Switchgear for a 400 V machine is wired on the bench and then put into a steel enclosure as one unit. Design what it is built on; 200 a year. The enclosure's front opening is 273.6 × 473.6 with 4.8 mm corners, and inside, four M6 pillars stand at x ±120, y ±225 from its centre.

Everything is screwed on from the front with M4. Two rails need x ±100 at y 72.5 and −107.5. Wiring ducts need (±80, 170), (±80, −25), (−80, −190), (−40, −190), (−122.5, 152.5), (−122.5, −172.5), (122.5, 152.5) and (122.5, −7.5), and an earth bar (−88, 222) and (−40, 222). The load is about 3 kg, indoors and dry, and the part must be earthed through its fixings.

The enclosure's opening sets the size: a flat plate of 270 × 470 goes straight in with 1.8 mm to spare on every side, and 4 mm corners clear those of the opening.

I laser-cut it from 2 mm galvanised steel. The zinc protects it without paint, so the earth bar and the pillars touch bare metal. Four 6.6 holes fit the pillars and leave a little play for lining up.

The 16 fixing points are tapped M4 right in the sheet, drilled and tapped in a jig. Two millimetres give nearly three turns, which is enough for rails and ducts that together weigh about 3 kg, and it saves 16 nuts that nobody could reach once the plate is in. The screws come through at the back, where the pillars keep the plate clear of the enclosure.

A folded rim would stiffen it, but would cost room in the opening, and the four pillars already hold it close to its corners.

The part in FreeCAD (millimetres):

```python
"""Mounting plate."""

import FreeCAD as App
import Part
from FreeCAD import Vector

BOX_STUDS = (240, 450)
PLATE_W, PLATE_H, PLATE_T = 270, 470, 2
DUCT_W = 25
SHORT_DUCT_L = 100
DUCT_SCREW_END = 30
DUCT_X, DUCT_Y = (PLATE_W - DUCT_W) / 2, (170, -25, -190)  # an upright one at each side; a level one over, between and under the rails
EARTH_BAR_AT = (-64, 222)
EARTH_SCREWS = 48
RAIL_L = PLATE_W - 2 * DUCT_W
RAIL_SCREWS = 200
RAIL_Y = [(high + low) / 2 for high, low in zip(DUCT_Y, DUCT_Y[1:])]
CLEAR = {4: 4.5, 5: 5.5, 6: 6.6, 8: 9, 10: 11}


def grid(across, along):
    """Four holes on a rectangle."""
    return [(x * across / 2, y * along / 2) for x in (-1, 1) for y in (-1, 1)]


LEVEL = App.Rotation()
LEFT_DUCT_Y = (DUCT_Y[0] + DUCT_Y[2]) / 2
DUCTS = {  # place on the plate and length
    "Top duct": (App.Placement(Vector(0, DUCT_Y[0], 0), LEVEL), RAIL_L),
    "Middle duct": (App.Placement(Vector(0, DUCT_Y[1], 0), LEVEL), RAIL_L),
    "Bottom duct": (App.Placement(Vector((SHORT_DUCT_L - RAIL_L) / 2, DUCT_Y[2], 0), LEVEL), SHORT_DUCT_L),
    "Left duct": (App.Placement(Vector(-DUCT_X, LEFT_DUCT_Y, 0), App.Rotation(Vector(0, 0, 1), -90)), DUCT_Y[0] - DUCT_Y[2] + DUCT_W),
    "Right duct": (App.Placement(Vector(DUCT_X, RAIL_Y[0], 0), App.Rotation(Vector(0, 0, 1), 90)), DUCT_Y[0] - DUCT_Y[1] + DUCT_W)}
DUCT_SEATS = [place.multVec(Vector(side * (length / 2 - DUCT_SCREW_END), 0, 0)) for place, length in DUCTS.values() for side in (-1, 1)]
EARTH_SEATS = [Vector(EARTH_BAR_AT[0] + side * EARTH_SCREWS / 2, EARTH_BAR_AT[1], 0) for side in (-1, 1)]
PLATE_SCREWS = [(side * RAIL_SCREWS / 2, y) for y in RAIL_Y for side in (-1, 1)] + [(seat.x, seat.y) for seat in DUCT_SEATS + EARTH_SEATS]

plate = Part.makeBox(PLATE_W, PLATE_H, PLATE_T, Vector(-PLATE_W / 2, -PLATE_H / 2, 0))
plate = plate.makeFillet(4, [e for e in plate.Edges if abs(e.Length - PLATE_T) < 1e-6])

holes = [Part.makeCylinder(CLEAR[6] / 2, PLATE_T, Vector(x, y, 0)) for x, y in grid(*BOX_STUDS)]
holes += [Part.makeCylinder(2, PLATE_T, Vector(x, y, 0)) for x, y in PLATE_SCREWS]  # M4

result = plate.cut(holes)
Part.show(result)
```
